- Passes a return spring's force to a push button, but only while the button is pushed in.
- Datum: inner face of the cage's front wall, on the spring's axis.
- Cage: 10 mm long and 5.0 mm wide inside. The front wall has a slot 2.3 mm wide, through which the button's 1.9 mm wide lug pushes.
- Spring: 4.6 mm outside, 0.45 mm wire, 13 mm free, 0.81 N/mm, about 4.1 mm when solid. Its other end rests on the cage's rear wall.
- Preload at least 3 N; stroke 3.4 mm.
- At rest the part must stop on the front wall, with the spring still loaded.
- Needed: 50,000 a year.

A headed peg is enough: the head stops on the cage and the shank centres the spring. In PA6 it slides without grease and comes from a small multi-cavity mould.

The head is 4.3 mm across. That leaves 0.35 mm to each side of the cage and covers the 2.3 mm slot by 1 mm on either side. It is 1 mm thick, so the spring has 9 mm left and presses with 0.81 × 4 = 3.2 N at rest. At full stroke it is 5.6 mm long, still 1.5 mm from solid, and presses with 6.0 N.

The shank is 3.5 mm across, for 0.2 mm of play in the spring's 3.7 mm bore. Its 2.5 mm length holds several coils and stays well clear of the rear wall.

CAD program (FreeCAD, mm):

```python
"""Plunger. It waits with the return spring in the cover's cage, and moves only when the button is pushed.
The origin is on the axis at the head's spring side, at rest 1 mm behind the front wall's inner face; +y points to the rear wall"""

import FreeCAD as App
import Part
from FreeCAD import Vector

PLAY = 0.2
RETURN_D = 4.6
RETURN_WIRE = 0.45
PLUNGER_T = 1

plunger = Part.makeCylinder((RETURN_D - 0.3) / 2, PLUNGER_T, Vector(0, -PLUNGER_T, 0), Vector(0, 1, 0))
plunger = plunger.fuse(
    Part.makeCylinder((RETURN_D - 2 * RETURN_WIRE - PLAY) / 2, 2.5, Vector(0, 0, 0), Vector(0, 1, 0))
).removeSplitter()

result = plunger
Part.show(result)
```
